- Holds the right side of a robot's raised front panel at lap height.
- Datum: the middle of the front face of a 20 x 20 upright post. One M5 bolt comes through the post from behind.
- The panel is 3 mm formed plastic. About 25 inboard of the post's axis its inside lies some 155 ahead, leaning back about 18 degrees and, seen from above, falling back about 20 degrees toward the side.
- From roughly 10 inboard of that axis outward, the panel bends away into a bevel that gives no flat seat.
- Between post and panel stands a second shell. This part reaches through its window, whose side edge is 22 outboard of the post's axis and whose sill is 40 below the bolt's.
- The panel varies by up to 1 mm from piece to piece. Its outside is painted and must stay unbroken.
- Hands and luggage press on it; the panel comes off forward with this part attached.
- 200 a year, indoors.

A leg straight ahead from the post would end on the bevel, where a flat tab can't seat. So the leg toes in by 13 degrees. Over its length of nearly 150 that carries the tab about 33 inboard, onto the even part of the panel.

The bracket is a 24 mm high strip of 2.5 mm DC01, laser cut, bent and zinc plated. A short web crosses the post's face and holds one M5 press nut, so the bolt is driven from behind. The leg starts 18 outboard of the post's axis, clear of the post and the nut. Its bend passes the window's edge with 3.7 to spare when the panel comes off.

The tab turns inward, and its bend line leans with the panel. It is bonded, which leaves the paint unbroken, and the adhesive fills the panel's scatter. One bolt is enough, because the bonded tab keeps the bracket from turning about it.

The part in CadQuery (millimetres):

```python
"""Right lap bracket.

The origin is on the floor under the robot's middle: x runs outboard, y to the rear and z up.
The datum on the post's front face, at the bolt's height, is at (105, -65, 440).
The apron is the raised front panel; the skirt, or front shell, is the shell behind it.
"""

import math
import cadquery as cq

WALL = 3  # formed body shells
SEAM = 1  # between fixed shells
BOND = 0.1  # glue line
BODY = [
    (190, 300, 300, 75, 0, 300, 0),
    (243, 283, 283, 70, 0, 283, 0),
    (312, 258, 258, 64, 0, 257, 0),
    (380, 236, 235, 58, 3, 232, 3),
    (450, 217, 213, 54, 7, 209, 8),
    (520, 198, 194, 50, 12, 187, 14),
    (590, 181, 178, 45, 18, 167, 20),
    (660, 169, 166, 42, 24, 151, 26),
    (730, 168, 160, 42, 28, 142, 32),
    (800, 174, 162, 42, 32, 139, 36),
    (860, 182, 170, 42, 36, 141, 40),
    (915, 194, 183, 42, 42, 145, 44),
    (955, 204, 204, 40, 54, 148, 46),
    (979, 209, 225, 34, 80, 149, 48),
    (1005, 212, 210, 30, 100, 150, 50),
    (1031, 214, 195, 30, 100, 150, 50),
    (1057, 215, 180, 30, 100, 149, 50),
    (1083, 215, 165, 29, 100, 147, 50),
    (1109, 213, 150, 27, 100, 143, 50),
    (1135, 207, 135, 22, 100, 137, 50),
    (1161, 198, 120, 14, 100, 129, 50),
    (1187, 187, 105, 9, 100, 118, 50),
    (1213, 176, 90, 9, 90, 103, 50),
    (1234, 167, 76, 11, 75, 86, 48),
    (1247, 156, 62, 16, 55, 69, 42),
    (1253, 128, 52, 22, 35, 56, 30),
    (1256, 88, 46, 20, 15, 47, 15),
    (1260, 56, 40, 14, 0, 40, 0),
    (1270, 36, 32, 9, 0, 32, 0),
    (1284, 25, 25, 6, 0, 25, 0),
]
LAP = 4  # the apron lies this far out from the skirt
APRON_RIM = [(-335, 205), (-294, 222), (-270, 234), (-242, 257), (-215, 294), (-192, 341), (-173, 403), (-159, 466), (-146, 525), (-126, 596), (-105, 662), (-84, 736), (-61, 800), (-38, 850), (0, 880), (0, 930), (0, 1000), (0, 1320)]
APRON_RISE = 18  # its face above its rim
APRON_BEVEL = 28
APRON_FADES = (820, 975)  # the rise runs out into the chest
APRON_MARGIN = 14  # skin beyond the rim, trimmed off
PRESS_NUT = {3: (4.2, 6.3, 2), 4: (5.4, 8, 2.5), 5: (6.4, 10, 3)}  # for sheet too thin to tap: hole, collar and its height
SHEET = 2.5  # bent brackets; the inner bend radius is the same
POST = 20
FRONT_POST = (105, -55)
BRIDGE_Z = 440
BRIDGE_H, BRIDGE_LEG, BRIDGE_TAB = 24, 18, 16  # height; from the post's axis out to the leg; length of a bonded tab
LAP_TOE = 13  # degrees: its tabs stay clear of the apron's bevel


def fair(rows, t):
    """The row at t on the fair curve (a cubic B-spline) that the rows control; t counts rows from 0."""
    first, last = ([2 * a - b for a, b in zip(*pair)] for pair in (rows[:2], rows[:-3:-1]))
    i = min(max(int(t), 0), len(rows) - 2)
    f = t - i
    a, b, c, d = (1 - f) ** 3, 3 * f**3 - 6 * f * f + 4, 3 * (f + f * f - f**3) + 1, f**3
    return [(a * p + b * q + c * r + d * s) / 6 for p, q, r, s in zip(*[first, *rows, last][i : i + 4])]


def steps(start, end, count):
    return [start + (end - start) * k / count for k in range(count + 1)]


def root(rising, low, high):
    """Where a rising function passes zero."""
    for _ in range(26):
        middle = (low + high) / 2
        low, high = (middle, high) if rising(middle) < 0 else (low, middle)
    return low


def ease(value, start, end):
    f = min(max((value - start) / (end - start), 0), 1)
    return f**3 * (10 - 15 * f + 6 * f * f)


def quarter(half, depth, lean, square):
    """Control points of a section between an ellipse and a flat face with leaning flanks."""
    k, face, turn = square / 100, half - lean, math.pi / 16
    swell = (1 - k) * 3 / (2 + math.cos(turn))
    boxy = [*[(face * f, 1) for f in (0, 0.3, 0.58, 0.8, 0.93, 1)], (face + 0.25 * lean, 0.85), (face + 0.8 * lean, 0.45), (half + 0.1 * lean, 0)]
    points = [(swell * half * math.sin(j * turn) + k * x, depth * (swell * math.cos(j * turn) + k * y)) for j, (x, y) in enumerate(boxy)]
    return [(-points[1][0], points[1][1]), *points, *[(x, -y) for x, y in points[-2::-1]]]


def skirt_skin(t, u):
    """The point of the section at t and u: 0 in the middle of its face, 1 and -1 on the parting."""
    z, half, depth, lean, square = fair(BODY, t)[:5]
    x, y = fair(quarter(half, depth, lean, square), 1 + 8 * abs(u))
    return cq.Vector(math.copysign(x, u), -y, z)


def normal(skin, t, u):
    here = skin(t, u)
    return (skin(t, u + 1e-4) - here).cross(skin(t + 1e-4, u) - here).normalized()


def lifted(skin, t, u, by):
    return skin(t, u) + normal(skin, t, u) * by


def spot(skin, x, z, by=0):
    """The plane that touches a skin at x and z."""
    t, u = 0, 0
    for _ in range(4):
        t = root(lambda t: lifted(skin, t, u, by).z - z, 0, len(BODY) - 1)
        u = root(lambda u: lifted(skin, t, u, by).x - x, -1, 1)
    out = normal(skin, t, u)
    return cq.Plane(lifted(skin, t, u, by), cq.Vector(0, 0, 1).cross(out), out)


apron_rim = [complex(y - SEAM / 2, z) for y, z in (fair(APRON_RIM, t) for t in steps(0, len(APRON_RIM) - 1, 10 * (len(APRON_RIM) - 1)))]


def inside_rim(p):
    """How far a point lies ahead of the apron's rim, seen from the side."""
    here, rim = complex(p.y, p.z), apron_rim
    k = min(range(1, len(rim) - 1), key=lambda k: abs(rim[k] - here))
    sides = [((here - a) / (b - a), abs(b - a)) for a, b in (rim[k - 1 : k + 1], rim[k : k + 2])]
    return min((math.copysign(abs(w - min(max(w.real, 0), 1)) * length, w.imag) for w, length in sides), key=abs)


def apron_skin(t, u):
    """The skirt's skin, raised inside the rim over a bevel with a rounded crest."""
    p = lifted(skirt_skin, t, u, LAP)
    slope = inside_rim(p) / APRON_BEVEL
    rise = 1 if slope > 1.25 else slope - max(slope - 0.75, 0) ** 2
    return p - cq.Vector(0, APRON_RISE * rise * (1 - ease(p.z, *APRON_FADES)), 0)


def apron_reach(t):
    return root(lambda u: -APRON_MARGIN - inside_rim(lifted(skirt_skin, t, u, LAP)), 0, 1.5)


def apron_solid(by=0, spans=56):
    """The solid inside the apron's skin, moved out or in along its normals."""
    low = [0.5 + 2.5 * f**1.7 for f in steps(0, 1, 22)]
    levels = [*low, *steps(3.3, 11, 20), *steps(11.3, 15, 12), *steps(15.6, 21, 7), *steps(21.5, len(BODY) - 1, 16)]
    wires = []
    for t in levels:
        reach = apron_reach(t)
        rib = [lifted(apron_skin, t, u, by) for u in steps(-reach, reach, spans)]
        if t in (levels[0], levels[-1]):
            level = sum(p.z for p in rib) / len(rib)
            rib = [cq.Vector(p.x, p.y, level) for p in rib]
        edges = [cq.Edge.makeSpline(rib, parameters=steps(0, spans, spans)), cq.Edge.makeLine(rib[-1], rib[0])]
        wires.append(cq.Wire.assembleEdges(edges))
    return cq.Solid.makeLoft(wires)


def bent(plane, line, width, t=SHEET):
    """A strip whose middle follows the line, bent with an inner radius of its thickness."""
    points = [complex(*p) for p in line]
    ways = [(b - a) / abs(b - a) for a, b in zip(points, points[1:])]
    mitres = [1j * t / 2 * (a + b) / (1 + (a / b).real) for a, b in zip([ways[0], *ways], [*ways, ways[-1]])]
    outline = [*(p - m for p, m in zip(points, mitres)), *[p + m for p, m in zip(points, mitres)][::-1]]
    strip = cq.Workplane(plane).workplane(offset=-width / 2).polyline([(p.real, p.imag) for p in outline]).close().extrude(width)
    for p, m, a, b in zip(points[1:], mitres[1:], ways, ways[1:]):
        inner = m if (b / a).imag > 0 else -m
        for corner, radius in ((p + inner, t), (p - inner, 2 * t)):
            place = plane.toWorldCoords((corner.real, corner.imag, 0)).toTuple()
            strip = strip.edges(cq.selectors.NearestToPointSelector(place)).fillet(radius)
    return strip


def shell_tab(skin, x, z, across, start):
    """A plate that runs on from an edge (two points) to a shell, and its tab about x and z,
    bonded to the inside of the shell."""
    touch = spot(skin, x, z, -WALL - SHEET / 2)
    out = touch.zDir
    bend = cq.Plane(touch.origin, across, across.cross(out))
    over = bend.zDir.cross(out)

    # the tab goes out until its foot meets the shell
    shell = apron_solid(-WALL).Shells()[0]
    gaps = []
    for up in steps(-BRIDGE_H / 2, BRIDGE_H / 2, 4):
        for side in steps(-BRIDGE_TAB / 2, BRIDGE_TAB / 2, 4):
            p = touch.origin + bend.zDir * up + over * side
            ray = cq.Edge.makeLine(p - out * 8, p + out * 8).split(shell)
            gaps += [(hit.Center() - p).dot(out) for hit in ray.Vertices()]
    room = min(gap for gap in gaps if abs(gap) < 7.999)
    bend = cq.Plane(touch.origin + out * (room - SHEET / 2 - 0.8 * BOND), bend.xDir, bend.zDir)

    along, edge = bend.toLocalCoords(bend.origin + over), bend.toLocalCoords(start[0])
    knee = along * (edge.x / along.x)
    stub = knee + cq.Vector(0, math.copysign(4 * SHEET, edge.y - knee.y), 0)
    tip = knee.normalized() * (-BRIDGE_TAB / 2)
    tab = bent(bend, [(p.x, p.y) for p in (stub, knee, tip)], BRIDGE_H)

    ends = sorted((bend.toWorldCoords((stub.x, stub.y, end * BRIDGE_H / 2)) for end in (1, -1)), key=lambda p: -p.z)
    side = cq.Plane(start[0], cq.Vector(0, 0, 1), across)
    corners = [side.toLocalCoords(p).toTuple()[:2] for p in [*start, *ends]]
    plate = cq.Workplane(side).workplane(offset=-SHEET / 2).polyline(corners).close().extrude(SHEET)
    return plate.union(tab)


post, z = FRONT_POST, BRIDGE_Z
web, leg = post[1] - (POST + SHEET) / 2, post[0] + BRIDGE_LEG
toe = math.radians(LAP_TOE)
run = cq.Vector(-math.sin(toe), -math.cos(toe), 0)
across = cq.Vector(math.cos(toe), -math.sin(toe), 0)
root_end = cq.Vector(leg, web, z) + run * (3 * SHEET)
far_end = cq.Vector(leg, web, z) + run * abs(spot(apron_skin, post[0], z).origin.y - web)

foot = bent(cq.Plane((0, 0, z), (1, 0, 0), (0, 0, 1)), [(post[0] - POST, web), (leg, web), (root_end.x, root_end.y)], BRIDGE_H)
tab = shell_tab(apron_skin, far_end.x - BRIDGE_TAB / 2 - 2, z, across, [root_end + cq.Vector(0, 0, end * BRIDGE_H / 2) for end in (-1, 1)])
bore = cq.Workplane("XZ", origin=(post[0], web + SHEET, z)).circle(PRESS_NUT[5][0] / 2).extrude(2 * SHEET)

result = foot.union(tab).cut(bore)
```
